This is the barrel in which a soft-serve machine freezes its mix; 200 are needed a year. Distances run from its front end. A beater with a rim of 94 mm turns inside at 166 rpm, and loose plastic blades on it scrape the wall. A cooling coil of 8 mm copper tube is soldered round the outside from 20 to 224 mm. Mix enters from above through a 22 mm tube at 238 mm. A 10 mm end plate is welded on at the front, and at 254 mm a seal housing, centred by a spigot 96.9 mm across and 2 mm long, is welded on to close the rear. The inside sees food, washing water and up to 2 bar. After all that heat the wall must still be round and smooth for the blades.

Welding and soldering will pull any barrel out of round, so the bore has to be finished last, and the blank must allow for that. I use stainless 304 tube, 101.6 mm outside with a 4 mm wall, sawn to 256 mm; 2 mm are faced off the front after welding. It suits food and welds well to plate and housing.

The bore is honed to 96 mm once everything is attached, which leaves 1 mm round the beater's rim. Before welding, the tube is bored to 95.5 mm, which leaves the hone 0.25 mm a side, and its last 10 mm at the rear to 97 mm. That step centres the housing's spigot and gives the hone somewhere to run out, since the rear is closed by then. Welds from outside alone would leave gaps round the spigot, 0.05 mm wide and 2 mm deep, and round the inlet tube, where mix stays and washing can't reach. So both seams are fused shut from inside too, by TIG with a long-necked torch through the open front, and then polished there, since the hone doesn't reach into the step. The coil is slid on loose before the inlet tube, which would bar its way, but soldered only after both seams are fused, as this heat would loosen it, and honing comes last.

The wall is 2.8 mm, and 2.3 mm in the step. At 2 bar the step sees 0.2 x 48.5 / 2.3 = 4.2 MPa, so pressure doesn't set it; staying stiff through welding and honing does. The 22 mm inlet hole is drilled behind the coil's last turn. The model below is the finished tube, with the honed 96 mm bore and the faced length of 254 mm that head and beater fit; its comments give the 95.5 mm bore and 256 mm length for welding. The weld seams aren't drawn.

The part in build123d (millimetres):

```python
"""Freezing cylinder. Here z runs to the rear from its front end, and y points up."""

from build123d import *

BORE = 96  # honed last; bored to 95.5 before welding
BARREL_D = 101.6
BARREL_L = 260
INLET_AT = 238
CAP_T = 6
SPIGOT_SEAT, SPIGOT_SEAT_L = 97, 10  # bored before welding: it takes the housing's spigot, and the hone runs out in it
INLET_D = 22
UP = (0, 0, 1)
RIGHT = (1, 0, 0)
AFT = (0, 1, 0)


def at(x=0, y=0, z=0, up=UP, turn=0):
    """A place whose own z points along up, turned about it."""
    return Location(Plane((x, y, z), x_dir=AFT if up[0] else RIGHT, z_dir=up)) * Rot(0, 0, turn)


TUBE_L = BARREL_L - CAP_T  # sawn 2 longer, which is faced off the front after welding
BARREL = [(BARREL_D, 0), (BARREL_D, TUBE_L)], [(BORE, 0), (BORE, TUBE_L - SPIGOT_SEAT_L), (SPIGOT_SEAT, TUBE_L - SPIGOT_SEAT_L + 1), (SPIGOT_SEAT, TUBE_L)], []


def rod(d, start, end, *places, mode=Mode.ADD):
    with Locations(*[place * Pos(0, 0, (start + end) / 2) for place in places or [Location()]]):
        Cylinder(d / 2, end - start, mode=mode)


def drill(d, start, end, *places):
    rod(d, start, end, *places, mode=Mode.SUBTRACT)


def turn(outside, bore=(), grooves=()):
    """Revolves a turned outline about z."""
    points = [*outside, *(bore or [(0, outside[0][1]), (0, outside[-1][1])])[::-1]]
    points = [p for p, q in zip(points, points[1:] + points[:1]) if p != q]
    with BuildSketch() as section:
        Polygon(*[(d / 2, z) for d, z in points if d or (0, z) in solid_ends(outside, bore)], align=None)
        for d, z, width in grooves:
            with Locations((d / 2 + 5, z)):
                Rectangle(10, width, mode=Mode.SUBTRACT)
    revolve(Plane.XZ * section.sketch, Axis.Z)


def solid_ends(outside, bore):
    """Where the axis of a turned piece enters and leaves the material."""
    on_axis = [z for d, z in bore if not d] if bore else [outside[0][1], outside[-1][1]]
    return [(0, min(on_axis)), (0, max(on_axis))] if on_axis else []


with BuildPart() as cylinder:
    turn(*BARREL)
    drill(INLET_D, 0, BARREL_D, at(0, 0, INLET_AT, AFT))  # the seams of inlet tube and spigot are fused from inside too, before honing

result = cylinder.part
```
